- Joins the lid of a small melting furnace to its fixed bracket, as the axis on which the lid turns through 110°.
- Datum: the middle of the axis. Everything is the same on both sides.
- Bracket plates: from 27.5 to 30 mm. Lid plates: from 32.1 to 34.6 mm. All have 6.4 mm holes, and a 1.6 mm washer lies between each pair.
- Design load: a 60 N rearward pull on the open lid's knob. One lid plate then bears on the pin with up to 432 N: 30 N directly, 105 N from the knob's offset and 297 N from the lid's stop.
- Sideways pushes pass from lid plate through washer to bracket.
- It works hot and in dust. Oil would burn, so there is none.
- It must not work its way out, yet a user must be able to remove it with hand tools.
- We build 3,000 furnaces a year, with one in each.

A dry hinge near a furnace mouth must not rust solid, so the pin is stainless steel 303, which also turns easily. It starts as 6 mm bright bar, so only the ends are machined.

- In 6.4 mm holes the 6 mm pin has 0.4 mm of play, enough to turn without oil.
- The load passes from lid plate to bracket plate over 4.6 mm, from mid-plate to mid-plate. Bending gives 432 × 4.6 / 21.2 = 94 MPa. The joint is still to be tested with the 60 N pull.
- A groove near each end, 4 mm in diameter and 0.8 mm wide, takes a retaining clip that comes off with pliers.
- Each groove begins 34.9 mm from the middle, 0.3 mm outside the lid plate. The thinner section therefore lies beyond the bending load, and the clips do not pinch the hinge.
- At 76 mm overall, 2.3 mm of pin remains outside each groove to back the clip.
- Chamfers of 0.5 mm lead the pin through plates and washers.

The model, in CadQuery:

```python
"""Hinge pin."""

import cadquery as cq

FIT = 0.3
HINGE_T = 2.5
POST_W = 60
PIN_WASHER = 1.6
SIDE_PLAY = 0.5
LEAF_W = POST_W + 2 * (PIN_WASHER + SIDE_PLAY + HINGE_T)
PIN_D = 6
PIN_L = 76
PIN_EDGE = 0.5
CLIP_D, CLIP_W, CLIP_AT = 4, 0.8, LEAF_W / 2 + FIT  # grooves for DIN 6799 4

groove = (
    cq.Workplane("XY")
    .workplane(offset=CLIP_AT)
    .circle(PIN_D)
    .circle(CLIP_D / 2)
    .extrude(CLIP_W)
)

pin = (
    cq.Workplane("XY")
    .cylinder(PIN_L, PIN_D / 2)
    .faces("|Z")
    .edges()
    .chamfer(PIN_EDGE)
    .cut(groove)
    .cut(groove.mirror("XY"))
)

result = pin
```
